On the outside of a microscope's door, a drum turns with the sample stage from −15° to 75°. Please design the housing on its end, which holds the stage's wiring and four finger knobs. It is in air and carries only hand forces.

Datum: centre of the drum's end face, x right, y up, z outward, at zero tilt.

- Drum: Ø60, four M4 threads on Ø48 at 45°. A 26-pin feedthrough fills its middle, and its wires come out there. A fixed cover lies just behind z = 0.
- Circuit board: Ø90, underside at z = 16, on three M3 studs on Ø78, the first at 0°.
- Lid: a Ø112 disc with three M3 screws on Ø104, the first at 130°. The knobs' encoders reach 12 mm below it.
- Cable connector: thread M20 × 1.5, 12 long. Its Ø26 shoulder seats at (−73.6, −27.8, 42), facing down and 40° to the left.

Volume is 60 a year.

A round pot with a lobe on its side does the job. I mill it from a block of 6061, as a casting would still need its floor, rim and seats machined.

The pot is 112 mm outside and 96 inside. That clears the Ø90 board by 3 mm all round, and the 8 mm wall has the lid's M3 threads in its middle. It is 80 mm long, so about 50 mm remain between board and encoders for the wires. The cable comes in at that level.

The connector needs 12 mm of thread, more than the wall offers. The Ø44 lobe gives it that length and a flat seat at the right angle. A Ø16 bore leads on into the pot. The lobe ends 16 mm below the rim and runs into the wall with 9 mm radii.

The floor is 6 mm thick. Four M4 screws hold it to the drum, round a Ø34 opening for the feedthrough's wires.

CAD program (CadQuery, mm):

```python
"""Stage hub."""

from math import cos, radians, sin
import cadquery as cq


def polar(r, angle):
    return r * cos(radians(angle)), r * sin(radians(angle))


def circle(d, n, start=90):
    """n places on a pitch circle."""
    return [polar(d / 2, start + 360 * k / n) for k in range(n)]


drum_screws = circle(48, 4, 45)
hub_d = 112
hub_l = 80
hub_screws = circle(104, 3, 130)
hub_lobe, lobe_d, lobe_h, hub_floor, hub_wall, outlet_seat = (-62, -14), 44, 64, 6, 8, 18
hub_board_holes = circle(78, 3, 0)
hub_outlet = cq.Plane(origin=(*hub_lobe, 42), xDir=(0, 0, 1), normal=(*polar(1, 230), 0))
clear = {2: 2.4, 3: 3.4, 4: 4.5, 5: 5.5, 6: 6.6, 8: 9, 10: 11}


def stepped(z, *steps, on):
    """A shaft from height z, in steps of (diameter, up to height)."""
    shaft = cq.Workplane(on)
    for d, to in steps:
        shaft = shaft.union(cq.Workplane(on).workplane(offset=z).circle(d / 2).extrude(to - z))
        z = to
    return shaft


def make_stage_hub():
    lobe = cq.Workplane("XY").center(*hub_lobe).circle(lobe_d / 2).extrude(lobe_h)
    body = (
        cq.Workplane("XY")
        .circle(hub_d / 2)
        .extrude(lobe_h)
        .union(lobe)
        .edges("|Z")
        .filter(lambda e: e.Center().x < 0)
        .fillet(9)
        .union(cq.Workplane("XY").circle(hub_d / 2).extrude(hub_l))
    )
    body = (
        body.faces(">Z")
        .workplane(origin=(0, 0, hub_l))
        .circle(hub_d / 2 - hub_wall)
        .cutBlind(hub_floor - hub_l)
        .pushPoints([(0, 0)])
        .hole(34)
        .pushPoints(drum_screws)
        .hole(clear[4])
        .pushPoints(hub_board_holes)
        .hole(3)
        .pushPoints(hub_screws)
        .hole(3, 11)
    )
    return body.cut(stepped(-40, (16, 0), (20, outlet_seat), (30, 30), on=hub_outlet))


result = make_stage_hub()
```
